- Job: carries a palletizing robot's base on top of a pedestal made of closed square tubes.
- Datum: centre of the bolt circle, in the plane of the base's feet.
- Above: eight feet, 56 mm across, on a circle of 800 mm, at 7.5° either side of each diagonal. An M24 bolt comes down through each and ends 34 mm below the datum.
- Two locating sleeves, 36 mm outside, sit round the bolts at 37.5° and 142.5° and reach 12 mm down.
- Below: tubes 177.8 mm wide, two along x at y = ±280 and two along y at x = ±381. Nobody can reach the bolts from underneath. The finished pedestal may be out of flat by more than a millimetre.
- Load: 15 kN m of tilt at rest, about double when braking.
- Dry hall. 200 a year.

Nuts are out of the question above closed tubes, so the plate itself must hold the threads. I flame-cut it from 38.1 mm S235, 860 x 780 mm, which covers all eight feet and rests on all four tubes. S235 welds readily to the pedestal.

Tilt puts 4 × 15 / (8 × 0.8) = 9.4 kN on the worst bolt at rest, little for an M24. The thread is 34 mm long in use, and 22 mm under the two sleeves.

Welding bends the plate, so the seats come last: eight spots of 66 mm, milled 2 mm deep in one plane, with the two 36 mm sleeve bores. That leaves 36.1 mm, so the bolts stop 2 mm short of the tubes. Milling spots instead of the whole face saves time, but the mill must take the whole welded pedestal, 1962 x 1062 mm over its foot plates and 1 m high. The corners have a 60 mm radius and the upper rim a 1 mm chamfer.

The part in FreeCAD (millimetres):

```python
"""Top plate. z = 0 is its underside; the plane of the base's feet, the brief's datum, lies at z = 36.1."""

import math
import FreeCAD as App
import Part
from FreeCAD import Vector

LEAD = 0.8  # lead-in chamfer of bores and shaft ends


def row(pitch, count):
    return [(k - (count - 1) / 2) * pitch for k in range(count)]


def grid(x_pitch, y_pitch, x_count=2, y_count=2):
    return [Vector(x, y, 0) for x in row(x_pitch, x_count) for y in row(y_pitch, y_count)]


def raised(places, by):
    return [at + Vector(0, 0, by) for at in places]


TOOLING = 6.8  # holes that hold the plate on the mill before it is welded
TOP_PLATE, TOP_SKIM = (860, 780, 38.1), 2  # the seats of the base's pads are milled so deep after welding
TOP_LOW = TOP_SKIM - TOP_PLATE[2]
TOP_EDGE = 1  # the chamfer on its flame-cut rim
TOP_CORNER = 60
GUIDE, GUIDE_DEPTH = 36, 12  # two guide sleeves round foundation bolts locate the base
BEARER_Y = 280  # two tubes under the base's pads
BASE_CIRCLE, BASE_PAIR = 800, 15
BASE_PAD = 56
BASE_THREAD = 24
BASE_CORNERS = (45, 135, 225, 315)
BASE_ANGLES = [math.radians(corner + turn) for corner in BASE_CORNERS for turn in row(BASE_PAIR, 2)]
BASE_BOLTS = [Vector(BASE_CIRCLE / 2 * math.cos(a), BASE_CIRCLE / 2 * math.sin(a), 0) for a in BASE_ANGLES]
GUIDES = [BASE_BOLTS[0], BASE_BOLTS[3]]

length, width, thickness = TOP_PLATE
plate = Part.makeBox(length, width, thickness, Vector(-length / 2, -width / 2, 0))
uprights = [e for e in plate.Edges if abs(e.CenterOfMass.z - thickness / 2) < 0.01]
plate = plate.makeFillet(TOP_CORNER, uprights)
rim = [e for e in plate.Edges if e.CenterOfMass.z > thickness - 0.01]
plate = plate.makeChamfer(TOP_EDGE, rim)

# pad seats
tools = [Part.makeCylinder(BASE_PAD / 2 + 5, TOP_SKIM + 1, at) for at in raised(BASE_BOLTS, -TOP_LOW)]

# guide sleeves, the lead-in cone runs on 1 mm above the seat
for at in raised(GUIDES, -TOP_LOW):
    tools.append(Part.makeCylinder(GUIDE / 2, GUIDE_DEPTH, at - Vector(0, 0, GUIDE_DEPTH)))
    tools.append(Part.makeCone(GUIDE / 2, GUIDE / 2 + LEAD + 1, LEAD + 1, at - Vector(0, 0, LEAD)))

# tooling
tools += [Part.makeCylinder(TOOLING / 2, thickness + 2, at) for at in raised(grid(130, 2 * BEARER_Y, 3, 2), -1)]

# foundation bolts
tools += [Part.makeCylinder(BASE_THREAD / 2, thickness + 2, at) for at in raised(BASE_BOLTS, -1)]

for tool in tools:
    plate = plate.cut(tool)

result = plate.removeSplitter()
Part.show(result)
```
